In a hoist, a rope drum slides to and fro on three parallel rods that also turn it. Each rod stands between two steel discs whose facing sides are 168 mm apart. It is pressed 18 mm deep into a 19.97 mm socket in the first disc and slips 8 mm deep into a 20.03 mm socket in the second; the sockets' floors have clearance holes for an M6 and an M8 screw respectively. PTFE-lined bushes of 20.08 mm bore slide on it. At worst one presses sideways with 2.9 kN, 61.5 mm from the second disc. Yearly need: 900.

Lined bushes need a hard, smooth surface, and ground, induction-hardened shafting of 20 mm comes with one. Turning and grinding a rod of my own would only repeat that work.

As a simple beam, the rod sees 2,900 × 61.5 × 106.5 / 168 = 113 N m, which is 144 MPa in a 20 mm section. The length is 168 + 18 + 8 = 194 mm, so both ends reach their sockets' floors.

The core of such shafting stays soft, so both ends can be tapped. The pressed end gets M6 with 13 mm of full thread, to draw the rod down to the floor and keep it from creeping out. The other end gets M8 with 16 mm, since there the screw alone holds the disc on. Chamfers of 1 mm lead the rod into press fit and bushes.

CAD program (OpenSCAD, mm):

```openscad
// Drive rod.

$fn = 96;

PITCH = [[3, 0.5], [4, 0.7], [5, 0.8], [6, 1], [8, 1.25], [10, 1.5], [12, 1.75], [16, 2], [20, 2.5]];
TAP_DRILL = [[3, 2.5], [4, 3.3], [5, 4.2], [6, 5], [8, 6.8], [10, 8.5], [12, 10.2], [16, 14]];
WEB_X = [-73, -63];
OUTPUT_X = WEB_X[0] + 29;
ROD_FLOOR = 4;
ROD_FOOT_SCREW = 6;
TAIL_X = 146;
ROD_SOCKET = 8;
ROD_D = 20;
ROD_LONG = TAIL_X + ROD_SOCKET - OUTPUT_X - ROD_FLOOR;
ROD_FOOT_THREAD = 13;
eps = 0.01;

// A rod up from z = 0, chamfered at both ends.
module chamfered_rod(d, h, edge) {
    rotate_extrude()
        polygon([
            [0, 0], [d / 2 - edge, 0], [d / 2, edge],
            [d / 2, h - edge], [d / 2 - edge, h], [0, h]
        ]);
}

// How deep the tap and the drill go for so much full thread.
function tap_depths(size, thread) =
    [thread + 1.5 * lookup(size, PITCH), thread + 3.5 * lookup(size, PITCH)];

// Blind tapped hole from the height top.
module tapped(size, top, thread, way = -1) {
    depths = tap_depths(size, thread);
    translate([0, 0, top])
        rotate([way < 0 ? 180 : 0, 0, 0])
            translate([0, 0, -eps]) {
                cylinder(d = size, h = depths[0] + eps);
                cylinder(d = lookup(size, TAP_DRILL), h = depths[1] + eps);
            }
}

difference() {
    chamfered_rod(ROD_D, ROD_LONG, edge = 1);
    tapped(ROD_FOOT_SCREW, 0, ROD_FOOT_THREAD, way = 1);
    tapped(8, ROD_LONG, 16);
}
```
